Behind the wrist of a small robot arm, the floor of the forearm's fork has a 48 mm round hole for assembly. This part closes it against coolant and dust.

Datum is the hole's centre. The fork is 62 mm wide and the flat floor 90 mm high. A 3 mm foam ring lies round the hole in a recess 55 mm across and 2 mm deep, and must be pressed flush.

Two rubber-like stop buffers, 10 mm across with M4 studs, screw into the same floor 31 mm above and below the centre, through this part. The wrist's nose lands on one at a time with about 900 N. The nose passes close by, so keep the part within 4 mm of the floor, buffers apart. It comes off for service. Quantity: 300 a year.

A flat plate is enough, because the forearm's floor backs most of each buffer and takes the landing force. Under the buffer's foot, less the stud's hole, that is 900 / 63 = 14 MPa.

I cut it by laser from 2 mm 5052-H32 sheet, with no bends, then tumble and powder coat it. That stays well inside the 4 mm allowed.

At 59 × 76 mm it has 1.5 mm of room to each cheek and covers the 55 mm foam recess with at least 2 mm to spare at the sides. Corners are rounded to 6 mm.

Four M3 screws, 44 × 60 mm apart, lie outside the foam and pull the plate down on the floor, which squeezes the ring from 3 to 2 mm. Two 4.5 mm holes let the buffers' studs through, so the buffers clamp the plate as well.

The part in build123d (millimetres):

```python
"""Bulkhead plate."""

import math
from collections import namedtuple
from build123d import *

STOCK = 2  # left on cast faces that are machined
LEAD_IN = 0.5
EDGE_BREAK = 0.4  # on machined edges that a hand meets
OBLONG = 0.6  # where a pin only clocks a piece, its hole is so much longer than wide
PITCH = {3: 0.5, 4: 0.7, 5: 0.8, 6: 1, 8: 1.25, 10: 1}  # M10 is fine
CLEARANCE = {3: 3.4, 4: 4.5, 5: 5.5, 6: 6.6, 8: 9, 10: 10.3}
DRILL_POINT = 140
Buffer = namedtuple("Buffer", "d high edge screw stud")  # polyurethane, bonded to a plate with a stud
WRIST_BUFFER = Buffer(10, 8, 2, 4, 8)
SLIDE = 1.5  # of a motor plate, each way
BULKHEAD_PLATE = (59, 76, 2)
BULKHEAD_SCREWS = (44, 60)
BEND_BUFFERS = 62


def corners(w, h, x=0, y=0):
    return [(x + i * w / 2, y + j * h / 2) for i, j in ((1, 1), (-1, 1), (-1, -1), (1, -1))]


def upward(sketch):
    face = sketch.face()
    return Sketch([face if face.normal_at().Z > 0 else -face])


def disc(d, at=(0, 0)):
    with BuildSketch() as shape:
        with Locations(at):
            Circle(d / 2)
    return shape.sketch


def panel(w, h, r=0, at=(0, 0)):
    with BuildSketch() as shape:
        with Locations(at):
            RectangleRounded(w, h, r) if r else Rectangle(w, h)
    return shape.sketch


def oblong(d, at=(0, 0)):
    with BuildSketch() as shape:
        with Locations(at):
            SlotCenterToCenter(OBLONG, d)
    return shape.sketch


def grown(sketch, by):
    with BuildSketch() as shape:
        add(sketch)
        offset(amount=by, kind=Kind.INTERSECTION)
    return upward(shape.sketch)


def prism(sketch, plane, length):
    """A sketch drawn out of a plane, or into it."""
    with BuildPart() as body:
        extrude(plane.location * sketch, amount=abs(length), dir=plane.z_dir * math.copysign(1, length))
    return body.part


def turned(profile, about=Axis.Z, plane=Plane.XZ):
    """A body of revolution from its half section."""
    with BuildPart() as body:
        with BuildSketch(plane):
            Polygon(*profile, align=None)
        revolve(axis=about)
    return body.part


Pocket = namedtuple("Pocket", "plane sketch height band")  # a flat floor in the plane; band: how far in from its edge there is metal
Bore = namedtuple("Bore", "plane d depth cored fit", defaults=(True,))  # mouth in the plane, with a lead-in if it is a fit
BackFace = namedtuple("BackFace", "plane d hole")  # a seat behind a wall, cut through its hole
Drilled = namedtuple("Drilled", "plane places d depth sunk", defaults=(0,))  # sunk: diameter of a countersink
Tapped = namedtuple("Tapped", "plane places m depth through", defaults=(False,))
Reamed = namedtuple("Reamed", "plane places d depth")
Slots = namedtuple("Slots", "plane places d depth turn", defaults=(0,))
Oblong = namedtuple("Oblong", "plane d depth")  # a blind pin hole, close across and long in x
Broken = namedtuple("Broken", "plane sketch")  # a chamfer round a face with this outline
Groove = namedtuple("Groove", "plane d width depth")
Channel = namedtuple("Channel", "plane sketch width depth")  # along the outline of a sketch
Track = namedtuple("Track", "plane sketch width depth")  # a curved groove of even width
Engraved = namedtuple("Engraved", "plane length width depth")  # a line along x
Teeth = namedtuple("Teeth", "plane tooth count depth")  # of a timing pulley
RUN_OUT = 2  # pitches drilled below a thread


def point_length(d):
    return d / 2 / math.tan(math.radians(DRILL_POINT / 2))


def tip_d(tooth, teeth):
    return teeth * tooth.pitch / math.pi - 2 * tooth.land


def groove_circle(tooth, teeth):
    return tip_d(tooth, teeth) - 2 * tooth.depth + tooth.groove


def toothed(tooth, teeth):
    """A pulley's section: round grooves that flare out over the radii of the tips."""
    with BuildSketch() as section:
        Circle(tip_d(tooth, teeth) / 2)
        with PolarLocations(groove_circle(tooth, teeth) / 2, teeth):
            Circle(tooth.groove / 2, mode=Mode.SUBTRACT)
        fillet(section.vertices(), tooth.tip)
    return upward(section.sketch)


def cutter(f):
    """What one hole of a feature takes away, below z = 0."""
    if isinstance(f, Channel):
        return prism(grown(f.sketch, f.width / 2) - grown(f.sketch, -f.width / 2), Plane.XY, -f.depth)
    if isinstance(f, Track):
        return prism(f.sketch, Plane.XY, -f.depth)
    if isinstance(f, Teeth):
        return prism(disc(tip_d(f.tooth, f.count) + 2) - toothed(f.tooth, f.count), Plane.XY, -f.depth)
    if isinstance(f, Engraved):
        with BuildSketch() as line:
            SlotOverall(f.length, f.width)
        return prism(line.sketch, Plane.XY.offset(1), -f.depth - 1)
    if isinstance(f, Slots):
        with BuildSketch() as slot:
            SlotCenterToCenter(2 * SLIDE, f.d, rotation=f.turn)
        return prism(slot.sketch, Plane.XY, -f.depth)
    if isinstance(f, Oblong):
        return prism(oblong(f.d), Plane.XY, -f.depth)
    if isinstance(f, Broken):
        with BuildPart() as wedge:
            extrude(grown(f.sketch, 2 * EDGE_BREAK), amount=-1.5 * EDGE_BREAK)
            extrude(grown(f.sketch, EDGE_BREAK).moved(Pos(0, 0, -2 * EDGE_BREAK)), amount=3 * EDGE_BREAK, taper=45, mode=Mode.SUBTRACT)
        return wedge.part
    if isinstance(f, Groove):
        return turned([((f.d + i * f.width) / 2, z) for i, z in ((-1, 0), (1, 0), (1, -f.depth), (-1, -f.depth))])
    if isinstance(f, Tapped) and not f.through:
        r, core, low = f.m / 2, (f.m - PITCH[f.m]) / 2, f.depth + RUN_OUT * PITCH[f.m]
        return turned([(0, 0), (r, 0), (r, -f.depth), (core, -f.depth), (core, -low), (0, -low - point_length(2 * core))])
    r = (f.m if isinstance(f, Tapped) else f.d) / 2
    lead = LEAD_IN if isinstance(f, Bore) and f.fit else f.sunk / 2 - r if isinstance(f, Drilled) and f.sunk else 0
    mouth = [(r + lead, 0), (r, -lead)] if lead else [(r, 0)]
    if isinstance(f, Reamed):
        return turned([(0, 0), (r, 0), (r, -f.depth), (r - 0.1, -f.depth), (r - 0.1, -f.depth - 1), (0, -f.depth - 1 - point_length(f.d - 0.2))])
    return turned([(0, 0), *mouth, (r, -f.depth), (0, -f.depth - isinstance(f, Drilled) * point_length(2 * r))])


def cuts(f):
    if isinstance(f, Pocket):
        return [prism(f.sketch, f.plane, f.height)]
    if isinstance(f, BackFace):
        return [prism(disc(f.d), f.plane, -STOCK - 1)]
    tool = cutter(f)
    return [f.plane.location * Pos(x, y) * tool for x, y in getattr(f, "places", [(0, 0)])]


def machined(blank, features):
    """The blank with its features cut, one after another."""
    with BuildPart() as piece:
        add(blank)
        for feature in features:
            add(cuts(feature), mode=Mode.SUBTRACT)
    return piece.part


def bend_buffers():
    return [(0, s * BEND_BUFFERS / 2) for s in (1, -1)]


Sheet = namedtuple("Sheet", "sketch thickness features", defaults=((),))  # the flat with its cut holes; what is drilled and tapped afterwards


def pierced(sketch, *holes):
    with BuildSketch() as flat:
        add(sketch)
        for d, places in holes:
            with Locations(*places):
                Circle(d / 2, mode=Mode.SUBTRACT)
    return flat.sketch


def bulkhead_plate():
    return Sheet(pierced(panel(*BULKHEAD_PLATE[:2], 6), (CLEARANCE[3], corners(*BULKHEAD_SCREWS)), (CLEARANCE[WRIST_BUFFER.screw], bend_buffers())), BULKHEAD_PLATE[2])


sheet = bulkhead_plate()

result = machined(prism(sheet.sketch, Plane.XY, sheet.thickness), sheet.features)
```
